This part joins a stepper motor to a gearbox's body and holds the input bearing. Distances run forward from the motor face.
- Motor: pilot 73.025 mm; holes of 5.5 to 6.5 mm on a 69.6 mm square; frame 86 mm.
- Ring gear: 77.96 mm spigot, its end seated at 28; seam at 34, outside diameter 84, over a 77 × 1.5 O-ring.
- Four M5 × 50 screws on a 70 mm circle, at 45°, put in from the motor side; their tips reach 73.5.
- Bearing 32 × 7 mm at 28.1 to 35.1, free to slide 0.2 rearward. A 0.5 mm washer lies behind it.
- A fixed face at 37.6 backs a thin washer of 22 mm bore.
- A 36 mm clamp collar turns from 8.6 to 21.6. Its screw, at 15.1 and 12 off the axis, takes a 1/4 inch driver bit through a closable opening.
- 5,000 a year, hosed down. Whoever fits the motor seals the joint between its flange and the motor face.

A380 die casting suits this volume and forms the flange, the web and the room round the clamp collar in one shot. The fits are turned afterwards: barrel and spigot bore in one chucking, then pilot, motor face and bearing seat from that barrel.

The pilot recess is 73.05 mm, 4 mm deep. The motor screws go into M5 threads through the 9 mm flange, which pass the smallest motor holes.

The bearing seat is 32.012 mm, a sliding fit. A lip of 29 mm bore stops the bearing in front, and a circlip groove stops it behind with 0.2 mm to spare. The lip's front face, at 37.6 mm, backs the thin washer.

The body screws' heads sit at 73.5 − 50 = 23.5 mm, on spot faces of a 4.5 mm web. The driver hole is 8 mm, as a 1/4 inch bit is 7.3 mm across its corners. Its 10 mm spot face seats a plug.

CAD program (CadQuery, mm):

```python
"""Rear housing."""

from math import radians, tan
import cadquery as cq

FLANGE, BODY_D, LENGTH = 86, 84, 81
FRONT_L, BAND_L = 28, 19  # front housing, and the ring gear's band between the seams
REAR_L = LENGTH - FRONT_L - BAND_L
REAR_T = 9
REAR_CORNER = 7
BARREL_STEP = REAR_T + 3  # the rear barrel is turned as far as this fine step
BOSS_H = 12
MOTOR_PITCH, MOTOR_THREAD, MOTOR_SINK = 69.6, 5, 6  # NEMA 34 mount: M5 passes a motor's holes of 5.5 to 6.5
PILOT_D, PILOT_DEPTH = 73.05, 4  # NEMA 34 mount
SPIGOT_D = 78
REAR_SPIGOT = 6
GLAND_D = 80.3
GLAND_L = 2
SEAM, EDGE, ROOT = 0.3, 0.6, 0.5  # chamfers at the seams and on other turned edges; radius in turned corners
SEAT_PLAY = 0.012
SCREW_CIRCLE = 70
SCREW_HOLE = 5.5
SCREW_SPOT = 9
PLUG_HOLE, PLUG_SPOT, PLUG_SEAT = 8, 10, 38  # a torque driver's 1/4 inch bit reaches the clamp screw through it
STOCK, WALL, RIB = 0.4, 4, 3
CAST_EDGE, BLEND = 0.8, 1  # radii on edges, and where the barrel meets each flange
BARREL_DRAFT, FLANGE_DRAFT, CORE_DRAFT = 1, 1.5, 2.5
HEAD_ROOM = 10
WEB = 4.5
REAR_POCKET = (38.5, 21, 15, 4)
CUP_W = 8
CUP_SUNK = 0.2
CAGE_W = 10
PLANET_W = {1: CUP_W + 2 * CUP_SUNK, 2: CAGE_W + 2 * CUP_SUNK}
CARRIER_T = {1: 4, 2: 8}
WASHER_T, PLAY = 0.5, 0.2  # PLAY is the end play at each of three places in the gear stack
OUT_W = 12
BACK_W = 8
LEDGE_T = 1.5
SHOULDER_H = 0.5
IN_D = 32
IN_W = 7
LIP_D = 29
LIP_T = 2.5
FLOAT = 0.2  # the input bearing's outer ring slides so far, and leaves it to the motor's bearings to locate the clamp collar
NECK_L = 6.5
COLLAR_L = 13
CLAMP_X = 12
CLAMP_Z = -NECK_L - COLLAR_L / 2
CLIP_GROOVE, CLIP_SLOT = 33.7, 1.3
Z_BACK = BOSS_H - OUT_W - LEDGE_T - BACK_W
Z_CARRIER = {2: Z_BACK - SHOULDER_H - CARRIER_T[2]}
Z_CARRIER[1] = Z_CARRIER[2] - PLANET_W[2] - 2 * (WASHER_T + PLAY) - CARRIER_T[1]
Z_PLANET = {s: z - WASHER_T - PLANET_W[s] for s, z in Z_CARRIER.items()}
Z_WEAR = {s: z - PLAY - WASHER_T for s, z in Z_PLANET.items()}
Z_HUB = Z_WEAR[1] - LIP_T - IN_W
REAR_SEAT, REAR_NOSE, REAR_BEARING = REAR_L - REAR_SPIGOT, LENGTH + Z_WEAR[1], LENGTH + Z_HUB
REAR_WEB, REAR_GROOVE, PLUG_Z = REAR_SEAT - WEB - STOCK, REAR_BEARING - FLOAT - WASHER_T, REAR_BEARING + CLAMP_Z


def lean(height, angle=CORE_DRAFT):
    return height * tan(radians(angle))


def revolved(*corners):
    """A half section of (radius, z) or (radius, z, corner radius), turned about z."""
    section = cq.Sketch().polygon([c[:2] for c in (*corners, corners[0])])
    for r, z, radius in [c for c in corners if len(c) == 3]:
        section = section.reset().vertices(cq.selectors.NearestToPointSelector((r, z, 0))).fillet(radius)
    return cq.Workplane("XZ").placeSketch(section.reset()).revolve(360, (0, 0, 0), (0, 1, 0))


def sleeve(bore, outside, z, length):
    return revolved((bore / 2, z), (outside / 2, z), (outside / 2, z + length), (bore / 2, z + length))


def squared(body, parting, corner, back):
    """Trims a round casting to the square flange, drafted from the parting, and rounds the flange's back edge."""
    outline = cq.Sketch().rect(FLANGE, FLANGE).vertices().fillet(corner).reset()
    square = cq.Workplane("XY", origin=(0, 0, parting)).placeSketch(outline).extrude(REAR_L, taper=FLANGE_DRAFT)

    def on_back_edge(edge):
        c = edge.Center()
        return back - 0.1 < c.z < back + 0.6 and max(abs(c.x), abs(c.y)) > FLANGE / 2 - 4

    return (
        body.cut(sleeve(0, 3 * FLANGE, parting, back + 2 - parting).cut(square))
        .edges().filter(on_back_edge).fillet(CAST_EDGE)
    )


def pockets(x, y, length, width, depth):
    """The eight pockets that core out a flange, from their floors upward."""
    return (
        cq.Workplane("XY")
        .rarray(2 * x, 2 * y, 2, 2).slot2D(length, width, 90).extrude(depth, taper=-CORE_DRAFT)
        .rarray(2 * y, 2 * x, 2, 2).slot2D(length, width, 0).extrude(depth, taper=-CORE_DRAFT)
        .faces("<Z").edges().fillet(1)
    )


def gland(z, way):
    """The bored mouth of a housing at z, with the O-ring's room and its lead-in; the bore goes on along way."""
    bore, skirt, floor = GLAND_D / 2, SPIGOT_D / 2, z + way * GLAND_L
    return [(bore + 0.35, z), (bore, z + way * 0.8), (bore, floor, 0.25), (skirt + 0.2, floor), (skirt, floor + way * 0.2)]


def rear_casting():
    """As it leaves the die. The origin is on the motor face."""
    seat, end, nose, lip = REAR_SEAT + STOCK, REAR_L + STOCK, REAR_NOSE + STOCK, REAR_BEARING + IN_W - STOCK
    bore, hub, skirt, room = IN_D / 2 - STOCK, IN_D / 2 + WALL, SPIGOT_D / 2 - STOCK, PILOT_D / 2 - STOCK
    barrel, mouth, land = (BODY_D + STOCK) / 2, GLAND_D / 2 - STOCK, SCREW_CIRCLE / 2 - 4.5
    body = revolved(
        (room, -STOCK), (FLANGE, -STOCK), (FLANGE, REAR_T), (barrel + lean(REAR_L - REAR_T, BARREL_DRAFT), REAR_T, BLEND), (barrel, end),
        (mouth, end), (mouth - 0.2, end - GLAND_L, ROOT), (skirt, end - GLAND_L), (skirt - 0.3, seat, CAST_EDGE),
        (land + 1, seat), (land, seat - 1), (hub + 0.4, seat - 1, 1.5), (hub, nose), (LIP_D / 2 - STOCK, nose), (LIP_D / 2 - STOCK - 0.3, lip),
        (bore - lean(lip - REAR_WEB, 2), lip), (bore, REAR_WEB), (room - lean(REAR_WEB, FLANGE_DRAFT), REAR_WEB, 1.5))
    # room for the body screws' heads
    head = revolved((0, -1), (HEAD_ROOM / 2 + lean(REAR_WEB + 1, 2), -1), (HEAD_ROOM / 2, REAR_WEB), (0, REAR_WEB)).val()
    heads = cq.Workplane("XY").polarArray(SCREW_CIRCLE / 2, 45, 360, 4).eachpoint(lambda at: head.moved(at))
    cores = pockets(*REAR_POCKET, REAR_T - RIB + 1).rotate((0, 0, 0), (1, 0, 0), 180).translate((0, 0, REAR_T - RIB))
    # cored, countersunk leads of the tapped holes
    lead = revolved((0, -STOCK), (1.4, -STOCK), (1.8, REAR_T - 1.2), (MOTOR_SINK / 2, REAR_T), (0, REAR_T)).val()
    leads = cq.Workplane("XY").rarray(MOTOR_PITCH, MOTOR_PITCH, 2, 2).eachpoint(lambda at: lead.moved(at))
    return squared(body, -STOCK, REAR_CORNER, REAR_T).cut(heads).cut(cores).cut(leads)


pilot, seat, skirt, barrel, lip = PILOT_D / 2, (IN_D + SEAT_PLAY) / 2, SPIGOT_D / 2, BODY_D / 2, REAR_BEARING + IN_W
# turned: the barrel; and motor face, pilot, bearing seat, nose, seat of the ring gear, its spigot and its O-ring
turned = revolved(
    (0, -1), (FLANGE, -1), (FLANGE, 0), (pilot + EDGE, 0), (pilot, EDGE), (pilot, PILOT_DEPTH, ROOT), (seat + 1, PILOT_DEPTH),
    (seat + 1, REAR_WEB - 0.5), (seat, REAR_WEB + 0.5), (seat, lip, 0.25), (LIP_D / 2, lip), (LIP_D / 2, REAR_NOSE),
    (seat + 8, REAR_NOSE), (seat + 8, REAR_SEAT), (skirt, REAR_SEAT, ROOT), *gland(REAR_L, -1)[::-1],
    (barrel - SEAM, REAR_L), (barrel, REAR_L - SEAM), (barrel, BARREL_STEP + 0.5), (barrel + 1, BARREL_STEP - 0.5),
    (barrel + 1, REAR_NOSE + 2), (0, REAR_NOSE + 2))
housing = rear_casting().cut(turned).cut(sleeve(0, CLIP_GROOVE, REAR_GROOVE - CLIP_SLOT, CLIP_SLOT))
housing = (
    housing.copyWorkplane(cq.Workplane("XY", origin=(0, 0, REAR_T)))
    .rarray(MOTOR_PITCH, MOTOR_PITCH, 2, 2)
    .hole(MOTOR_THREAD, REAR_T)
)
housing = (  # spot-faced for the heads
    housing.copyWorkplane(cq.Workplane(cq.Plane((0, 0, REAR_WEB), (1, 0, 0), (0, 0, -1))))
    .polarArray(SCREW_CIRCLE / 2, 45, 360, 4)
    .cboreHole(SCREW_HOLE, SCREW_SPOT, STOCK, WEB + 1)
)
housing = (  # in line with the clamp screw
    housing.copyWorkplane(cq.Workplane("XZ", origin=(0, -barrel - 2, 0)))
    .pushPoints([(CLAMP_X, PLUG_Z)])
    .cboreHole(PLUG_HOLE, PLUG_SPOT, barrel + 2 - PLUG_SEAT, 14)
)

result = housing
```
